- Holds a steriliser's door hinge and lock to its chamber, so that door thrust doesn't twist the thin shell.
- Datum, mm: chamber axis, x right, z up, seen from the front; depths from the plate's front face.
- Chamber: 304 tube, 251 outside, passes through. Its turned-back rim, 284 across, lands on the front face.
- Hinge lug, pulling forward with 7.9 kN: M10 screws from behind at (-158, ±18), 4 mm dowels at (-166, ±26), pad x -173 to -148, z ±33.
- Lock seat, 7.1 kN: M10 at (184.5, ±28), dowels at (198.5, ±18), pad x 170.5 to 205.5, z ±38.
- Pressure lock from behind at (180, 0): neck M22 × 1.5, 14 long; its 46 mm flange lies flat on the back.
- Cabinet floor at z = -205.5, M6 screws from below at x = ±95, depth 12.5. Cabinet wall at x = -185.
- 134 °C; 2,000 a year.

Hinge and lock together pull forward with 15 kN while the chamber pulls back. I let one thick plate close that loop: a ring round the tube, with an ear for the lug and one for the seat. It is 304, because it is welded to a 304 chamber.

It is 25 mm thick. The M10 heads are sunk 10.5 mm, which still leaves 14.5 mm under them, and the lock's 14 mm neck fits inside. The heads beside the lock have to be sunk: they sit 28.4 mm from its axis, and a 46 mm flange and a 16 mm head need 31.

The ring reaches about 143 mm from the axis, just enough for the 284 mm rim to land on. Its bore is 251.3 mm, so the tube slips in before welding. Two legs, 20 mm wide, stand on the floor.

The outline is plasma-cut with stock left in the bore. Bore, dowel holes and threads are then machined, since bore and dowels place the door against its seal.

The part in CadQuery (millimetres):

```python
"""Front plate. Here y runs backward from the outside of the cabinet's front panel, so the plate's front face is at y = 7."""

import math
import cadquery as cq

FLOOR = 20
SKIN = 1
BASE_T = 1.5
DECK = FLOOR + BASE_T  # what stands inside stands here
CZ = 227
BORE = 247
CHAMBER_T = 2
SHELL_R = BORE / 2 + CHAMBER_T
PLATE_T, PLATE_R, LEGS, LEG_W = 25, 143, (-95, 95), 20  # the front plate takes the door's thrust without twisting the shell
BREAK_T = 6
PLATE_Y = SKIN + BREAK_T
PLATE_BACK, PLATE_BORE = PLATE_Y + PLATE_T, 2 * SHELL_R + 0.3
HINGE_X = -158
LUG_SCREWS = (-18, 18)
SEAT_X = 172.5
SEAT_W = 32
SEAT_H = 74
SEAT_SCREWS = [(SEAT_X + 12, z) for z in (-28, 28)]
VESSEL_SCREWS, VESSEL_HEAD = [(HINGE_X, z) for z in LUG_SCREWS] + SEAT_SCREWS, (17.5, 10.5)
DOWEL = (4, 24)
LUG_DOWELS, SEAT_DOWELS = [(HINGE_X - 8, z) for z in (-26, 26)], [(SEAT_X + 26, z) for z in (-18, 18)]
DOWELS = LUG_DOWELS + SEAT_DOWELS
LOCK_X = 180
LOCK_THREAD = 22


def front_plane(y):
    """Sketch x and y are x and z; it extrudes toward the viewer."""
    return cq.Workplane("XZ", origin=(0, y, 0))


low, left, right = DECK - CZ, HINGE_X - 17, SEAT_X + SEAT_W
upper = [(right, SEAT_H / 2 + 2), (42, PLATE_R), (-55, PLATE_R), (left, 34)]

plate = (
    front_plane(PLATE_Y)
    .polyline(upper + [(x, -z) for x, z in upper[::-1]])
    .close()
    .extrude(-PLATE_T)
    .edges("|Y").edges("<X or >X").fillet(10)
    .edges("|Y").edges("<Z or >Z").fillet(80)
)

legs = (
    front_plane(PLATE_Y)
    .pushPoints([(x, low / 2) for x in LEGS])
    .rect(LEG_W, -low)
    .extrude(-PLATE_T)
)
plate = (
    plate.union(legs)
    .edges("|Y")
    .filter(
        lambda e: e.Center().z > low + 1
        and any(math.isclose(abs(e.Center().x - x), LEG_W / 2, abs_tol=1e-4) for x in LEGS)
    )
    .fillet(3)
)

plate = (
    plate.copyWorkplane(front_plane(PLATE_Y))
    .pushPoints([(0, 0)]).hole(PLATE_BORE)
    .pushPoints(VESSEL_SCREWS).hole(11)
    .pushPoints(DOWELS).hole(DOWEL[0] - 0.02)
    .pushPoints([(LOCK_X, 0)]).hole(LOCK_THREAD)  # M22 x 1.5
    .copyWorkplane(front_plane(PLATE_BACK))
    .pushPoints(VESSEL_SCREWS).circle(VESSEL_HEAD[0] / 2).cutBlind(VESSEL_HEAD[1])
)

# Blind holes that end in the drill's point, threaded for 13
foot_hole = (
    cq.Workplane("XZ")
    .polyline([(0, 0), (3, 0), (3, 13), (2.5, 13), (2.5, 16), (0, 16 + 0.3 * 5)])
    .close()
    .revolve(360, (0, 0), (0, 1))
)
for x in LEGS:
    plate = plate.cut(foot_hole.translate((x, PLATE_Y + PLATE_T / 2, low)))

result = plate
```
